A glue printer's heater needs a housing that keeps heat and 115 V wiring in and hangs on the head. From the nozzle's axis at the housing's underside (mm; x right, y back, z up), it is held to a face at y = 12.1 above z = 68 by M3 screws at x = ±6, z = 74. Inside stands a 180 °C metal body, 11 mm wide, from y = -5.5 to 19.5 and 35 mm high, with a 12 mm sleeve 21 mm long on top that the melt, at 7.4 bar or 15.5 bar if the nozzle blocks, tries to push off. The body's lowest 1 mm is a foot 7.6 mm wide, from y = -5 to 5; the sleeve's top edge is bevelled by 1 mm, and a ferrule makes it 12.7 mm wide over its lowest 14 mm. An M6 nozzle screws into that body from below, a 7.2 mm glue stick enters from above, and a 5.8 mm cord leaves upward at the back, where a flat cover will close the housing. An ABS brick stands beyond x = -10.1 up to z = 4, and must stay cool. One a year.

At 180 °C, with mains inside, the housing must insulate against both. Glass-filled PPS does, and for a single piece it is milled from a block.

The pocket opens to the back, so body and wiring go in together. It is 14 mm wide, with 1.5 mm of air on each side of the body, inside 2 mm walls. The floor is 6 mm thick and is clamped between nozzle and body. The roof is 0.5 mm above the sleeve and 5.5 mm thick, so the pressure can't push the sleeve off. Its 7.8 mm hole has a 10 mm funnel for the stick.

Toward the nozzle the sides draw in by 3.5 mm over the lowest 7 mm, which takes the hot floor away from the ABS brick.

A lug 16 mm high above the roof takes the two screws. The cord's groove is 5 mm deep, less than the cord's 5.8 mm, so that the cover clamps it. A tapped hole in the floor's back edge holds the cover's lower end.

The part in CadQuery (millimetres):

```python
"""Gun casing. An insulating shell, open at the back. Its roof traps the sleeve, and the lug on it is screwed to the head's back."""

import cadquery as cq

PITCH = 8.0  # stud to stud
PLATE = 3.2  # one level; a brick is three
PLAY = 0.1  # on each side of an element


def level(n):
    return n * PLATE


BACK_LEVELS, BACK_Y = (71, 81, 91), 2 * PITCH + PLAY  # foot, shoulder and top of the head's back, and its rear face
STICK_AT = (10, PITCH / 2)
CHUTE_W = 7.8
GUN_Z = 159.2
MELT_H = 35
EARTH_DEPTH = 9
SLEEVE_L = 21
CASING_R, CASING_BACK, CASING_WALL, CASING_CORNER, CASING_FLOOR, CASING_HOLE = 9, 23, 2, 3.2, 6, 6.4
CASING_H, CASING_ROOM = level(BACK_LEVELS[0]) - GUN_Z, MELT_H + SLEEVE_L + 0.5
NOSE_W, NOSE_H = 3.5, 7  # by which the casing's sides draw in toward the nozzle
LUG_Y = BACK_Y - STICK_AT[1]
LUG_H = 16
INLET_FUNNEL = 10
LUG_SCREWS, COVER_SCREW = [(x, CASING_H + 6) for x in (-6, 6)], (0, CASING_FLOOR / 2)  # x, z
CORD_GROOVE = 6
CORD_SQUEEZED = 5
M3 = 3
M3_CLEAR = 3.4


def from_back():
    """A workplane on the casing's back, looking into it."""
    return cq.Workplane("XZ", origin=(0, CASING_BACK, 0))


def cord_groove():
    """Seen from the casing's back: it runs from the pocket out through roof and lug."""
    top = CASING_H + LUG_H
    return (
        from_back()
        .center(0, (CASING_ROOM + top) / 2)
        .rect(CORD_GROOVE, top - CASING_ROOM)
        .extrude(CORD_SQUEEZED)
    )


def casing_outline():
    """Seen from the back. Its nose keeps the hot floor away from the ABS brick beside it."""
    top = CASING_H + LUG_H
    return (
        from_back()
        .polyline([
            (CASING_R - NOSE_W, 0),
            (CASING_R, NOSE_H),
            (CASING_R, top),
            (-CASING_R, top),
            (-CASING_R, NOSE_H),
            (NOSE_W - CASING_R, 0),
        ])
        .close()
        .extrude(CASING_BACK + CASING_R)
    )


def casing_pocket():
    return (
        from_back()
        .center(0, CASING_FLOOR + CASING_ROOM / 2)
        .rect(2 * (CASING_R - CASING_WALL), CASING_ROOM)
        .extrude(CASING_BACK + CASING_R - CASING_WALL)
        .edges("|Y")
        .fillet(CASING_CORNER)
    )


casing = (
    cq.Workplane("YZ")
    .polyline([
        (-CASING_R, 0),
        (CASING_BACK, 0),
        (CASING_BACK, CASING_H + LUG_H),
        (LUG_Y, CASING_H + LUG_H),
        (LUG_Y, CASING_H),
        (-CASING_R, CASING_H),
    ])
    .close()
    .extrude(CASING_R, both=True)
    .intersect(casing_outline())
    .cut(casing_pocket())
    .cut(cord_groove())
    .cut(cq.Workplane("XY").circle(CASING_HOLE / 2).extrude(CASING_FLOOR))
    .copyWorkplane(cq.Workplane("XY", origin=(0, 0, CASING_H)))
    .pushPoints([(0, 0)])
    .cskHole(CHUTE_W, INLET_FUNNEL, 90, depth=CASING_H - CASING_ROOM)
    .cut(from_back().pushPoints(LUG_SCREWS).circle(M3_CLEAR / 2).extrude(CASING_BACK - LUG_Y))
    .cut(from_back().pushPoints([COVER_SCREW]).circle(M3 / 2).extrude(EARTH_DEPTH))
)

result = casing
```
